A clamp's pad hangs on a round piston rod and would turn with it, so a second rod, ground to 12 mm g6 and 46 mm away, slides in this bush over 95 mm at 150 mm/s, once or twice a minute. The bush sits in an 18 mm H7 hole through an aluminium arm 12 mm thick; above the arm, a cylinder's flat side lies 15 mm from the hole's axis and a rib stands 17 mm off on each side. The guide rod's foot, where the pad's plate holds it, is 65 mm below the arm with the pad up and 160 mm with it down. Reckon with a hand pushing the pad sideways with 50 N, 70 mm from the piston rod, in a dry room with some weld spatter, and with 60 bushes a year.

The hand's push reaches the guide rod as 50 × 70 / 46 = 76 N. The arm alone offers 12 mm of guide, only one rod diameter. A collar 14 mm high on top brings the bore to 26 mm, and the mean pressure to 76 / (12 × 26) = 0.24 MPa. But the push enters at the rod's foot, with the pad down 160 + 13 = 173 mm below the bore's middle, and tilts the rod. At the bore's ends the pressure rises to about 0.24 × (1 + 6 × 173 / 26) = 10 MPa, which phosphor bronze still bears from a hand's push now and then. Solid bronze does not oil itself, so the rod is greased at assembly and at each service.

The collar is 22 mm across. It stops the bush on the arm, and clears the cylinder by 4 mm and the ribs by 6.

The shank is turned to 18.06 mm and pressed in. The aluminium gives too, so that closes the bore by only about 0.03 mm, and only along the 12 mm in the arm. Made 12.1 mm, the bore ends near 12.07 there and stays 12.1 in the collar: some 0.08 and 0.11 mm of play, a free fit on the rod. Seat and bore are cut in one chucking to keep them concentric. Shank and upper bore mouth have 0.5 mm lead-ins.

The part in build123d (millimetres):

```python
"""Guide bush."""

from functools import cache
from build123d import *

LEAD_IN = 0.5
BUSH_D = 18
BUSH_PRESS = 0.06
BUSH_L = 26
BUSH_COLLAR = 14
BUSH_BORE = 12.1  # it closes by about 0.03 in its seat, and not in the collar


def turned(*points):
    """A body of revolution about z through (diameter, z) points."""
    return Solid.revolve(Face(Wire.make_polygon([(d / 2, 0, z) for d, z in points])), 360, Axis.Z)


@cache
def make_guide_bush():
    """Its collar stands on z = 0."""
    shank, low = BUSH_D + BUSH_PRESS, BUSH_COLLAR - BUSH_L
    with BuildPart() as part:
        add(turned((BUSH_BORE, low), (shank - 2 * LEAD_IN, low), (shank, low + LEAD_IN), (shank, 0), (BUSH_D + 4, 0), (BUSH_D + 4, BUSH_COLLAR),
                   (BUSH_BORE + 2 * LEAD_IN, BUSH_COLLAR), (BUSH_BORE, BUSH_COLLAR - LEAD_IN)))
    return part.part


result = make_guide_bush()
```
